The tilting link of a robot's wrist swings ±145° in a fork and holds the tool's bearings. Origin: where the tilt axis (y) crosses the tool axis (x).

- Fork faces: y = ±43; its root is 120 mm behind.
- Left: a drive shaft with a 40 mm spigot, ending at y = 40, held by six M6 from outside on a 24 mm circle and two 4 mm pins on 27 mm. Peak torque 150 N m; each M6 clamps with about 16 kN.
- Right: a hollow 35 mm shaft, put in from inside. Its 46 mm collar bears at y = -36, and a nut outside draws it tight.
- Front: a bearing ring with a 65 mm spigot and an 84 mm flange, seated at x = 52 by twelve M4 on a 75 mm circle, with an O-ring.
- Inside, bevel gears up to 60 mm across run in grease, which needs an inlet. The right-hand gear's M6 screw, with a 10 mm head, is put in and tightened through the left wall, before the drive shaft closes it.
- A 6 mm gauge key sets the tilt to zero: it enters a slot in the fork and one in the body's right rim, both on top (+z).
- Load: 25 kg, 150 mm ahead.
- IP67; 1,500 a year.

This is a closed gear chamber with three precise seats, and it rides at the arm's far end. Aluminium A356 keeps it light. Sand casting round one core gives the hollow, and milling from four sides gives the fits.

The body is a 96 mm drum along the tilt axis, with an 83.5 mm nose for the bearing ring. The sides are milled at ±42 mm, 1 mm clear of the fork. The chamber is 78 mm across and 66 mm wide, so the walls are 9 mm. A 65 mm bore in front lets the bevel wheel in.

On the left, friction holds about 6 × 16 kN × 0.1 × 12 mm = 115 N m, short of the 150 N m peak, so the pins share the load. A boss inside deepens that wall to 15 mm, for long threads in soft metal. Dry, this joint would miss IP67: it has no O-ring, and the 11 mm key hole, the screws and the pins lead from it into the chamber. So the spigot's end face goes in with anaerobic flange sealant, in an unbroken ring outside the pins, where the recess has 4.5 mm of face for it. The screws are tightened while it is still wet.

On the right, the collar seat is cut into the wall's inner face and leaves 6 mm for the nut to clamp. The M6 grease inlet is at the back.

The part in OpenSCAD (millimetres):

```openscad
// Wrist body.

$fn = 96;
eps = 0.01;

DRILL_POINT = 140;
PORT_SPOT = 8;  // spot faces are 8 wider than their lubricant ports
PORT_SUNK = 15;
WRIST_PORT_SIZE = 6;
LEAD = 1;  // a lead-in's depth and its angle to the axis; from behind it has 45 degrees
LEAD_ANGLE = 30;
BACK_LEAD = 0.7;

SNUG = 0.016;  // interference of a bearing's shaft (m5)
JOURNAL_D = 35;
WRIST_DRUM = 96;
WRIST_SIDE = 42;
WRIST_NOSE = 52;
WRIST_NOSE_D = 84;
WRIST_ROOM = 33;
SEAL_TRACK = 40;
JOURNAL_COLLAR = 46;
COLLAR_SEAT = 36;
WRIST_PILOT = 65;
PILOT_FLOOR = 21;
CORD = 1.5;  // the O-ring, which a flange squeezes by a fifth
RING_FLOOR = WRIST_NOSE - 0.8 * CORD;

J6_SCREW = 4;
J6_PITCH = 0.7;
J6_LENGTH = 45;
J6_HEAD = 88;
J6_CIRCLE = 75;
J5_SCREW = 6;
J5_CIRCLE = 24;
J5_JOINT = WRIST_SIDE - 2;
J5_THROUGH = 25;
PIN = 4;  // spring pins that share the drive shaft's torque with its six M6
PIN_CIRCLE = 27;
DUCT_FACE = WRIST_DRUM / 2 - 1;  // the bevel gears' grease inlet
DUCT_INSIDE = WRIST_DRUM / 2 - 10;
ZERO_SLOT = 6;
ZERO_SLOT_R = 43;
KEY_HOLE = 11;  // for the bevel pinion's screw and its key

// Turn z to a side of the wrist.
module to_nose() rotate([0, 90, 0]) children();
module to_back() rotate([0, -90, 0]) children();
module to_drive() rotate([-90, 0, 0]) children();
module to_journal() rotate([90, 0, 0]) children();

// A cylinder between two levels.
module bore(d, bottom, top)
    translate([0, 0, bottom]) cylinder(d = d, h = top - bottom);

// The chamfer at a fit's mouth.
module lead_in(d, level, depth, width)
    translate([0, 0, level - 1.5 * depth])
        cylinder(r1 = d / 2 - width / 2,
                 r2 = d / 2 + width * (1 + eps / depth),
                 h = 1.5 * depth + eps);

// A blind tapped hole, down from z = 0.
module tapped(size, pitch, thread) {
    core = size - pitch;
    depth = thread + 2 * pitch;
    rotate_extrude()
        polygon([
            [0, eps], [size / 2, eps], [size / 2, -thread],
            [core / 2, -thread], [core / 2, -depth],
            [0, -depth - core / 2 / tan(DRILL_POINT / 2)]
        ]);
}

module wrist_skin() {
    // the drum loses 1 of its radius at 2 beyond the sides
    side_r = WRIST_DRUM / 2 - WRIST_SIDE / (WRIST_SIDE + 2);
    to_drive()
        rotate_extrude($fn = 192)
            polygon([
                [0, -WRIST_SIDE], [side_r, -WRIST_SIDE], [WRIST_DRUM / 2, 0],
                [side_r, WRIST_SIDE], [0, WRIST_SIDE]
            ]);
    to_nose() cylinder(d = WRIST_NOSE_D - 0.5, h = WRIST_NOSE, $fn = 192);
}

module wrist_room() {
    difference() {
        union() {
            to_drive()
                rotate_extrude($fn = 192)
                    intersection() {
                        offset(r = 5, $fn = 48) offset(delta = -5)
                            square([WRIST_DRUM - 18, 2 * WRIST_ROOM], center = true);
                        translate([0, -WRIST_ROOM - 1])
                            square([WRIST_DRUM, 2 * WRIST_ROOM + 2]);
                    }
            to_nose() cylinder(d = 60, h = WRIST_NOSE + 10);
        }
        // boss for the drive shaft's screws
        to_drive()
            translate([0, 0, J5_THROUGH])
                cylinder(r1 = 18, r2 = 20, h = WRIST_ROOM + 1 - J5_THROUGH);
    }
}

module nose_cuts() {
    // pilot
    bore(WRIST_PILOT, PILOT_FLOOR, WRIST_NOSE + eps);
    // under an O-ring the lead-in is half as large
    lead_in(WRIST_PILOT, RING_FLOOR, LEAD / 2, LEAD / 2 * tan(LEAD_ANGLE));
    // O-ring seat
    bore(WRIST_PILOT + 2 * CORD + 1, RING_FLOOR, WRIST_NOSE + eps);

    thread = ceil(J6_LENGTH - (J6_HEAD - WRIST_NOSE) + 1.5 * J6_PITCH);
    for (k = [0 : 11])
        rotate(15 + 30 * k)
            translate([J6_CIRCLE / 2, 0, WRIST_NOSE])
                tapped(J6_SCREW, J6_PITCH, thread);
}

module drive_cuts() {
    // journal recess; its floor takes a ring of flange sealant outside the pins
    bore(SEAL_TRACK, J5_JOINT, WRIST_SIDE + eps);
    lead_in(SEAL_TRACK, WRIST_SIDE, LEAD, LEAD * tan(LEAD_ANGLE));

    for (k = [0 : 5])
        rotate(60 * k)
            translate([J5_CIRCLE / 2, 0, 0])
                bore(J5_SCREW, J5_THROUGH - eps, J5_JOINT + eps);

    bore(KEY_HOLE, J5_THROUGH - eps, WRIST_SIDE + eps);
    for (way = [-1, 1])
        translate([0, way * PIN_CIRCLE / 2, 0])
            bore(PIN, J5_THROUGH - eps, WRIST_SIDE + eps);
}

module journal_cuts() {
    // journal bore, with its lead-in from behind
    bore(JOURNAL_D - SNUG, WRIST_ROOM - 1, WRIST_SIDE + eps);
    mirror([0, 0, 1])
        lead_in(JOURNAL_D - SNUG, -COLLAR_SEAT, BACK_LEAD, BACK_LEAD);
    // collar seat
    bore(JOURNAL_COLLAR + 2, WRIST_ROOM - eps, COLLAR_SEAT);
    // A slot in a rim. An axis is at zero when a gauge key enters the slots of both its links
    hull()
        for (out = [0, 12])
            translate([0, ZERO_SLOT_R + ZERO_SLOT / 2 + out, 0])
                bore(ZERO_SLOT, WRIST_SIDE - 6, WRIST_SIDE + eps);
}

module duct() {
    bore(WRIST_PORT_SIZE + PORT_SPOT, DUCT_FACE, DUCT_FACE + PORT_SUNK);
    bore(WRIST_PORT_SIZE, DUCT_INSIDE, DUCT_FACE + eps);
}

difference() {
    wrist_skin();
    wrist_room();
    to_nose() nose_cuts();
    to_drive() drive_cuts();
    to_journal() journal_cuts();
    to_back() duct();
}
```
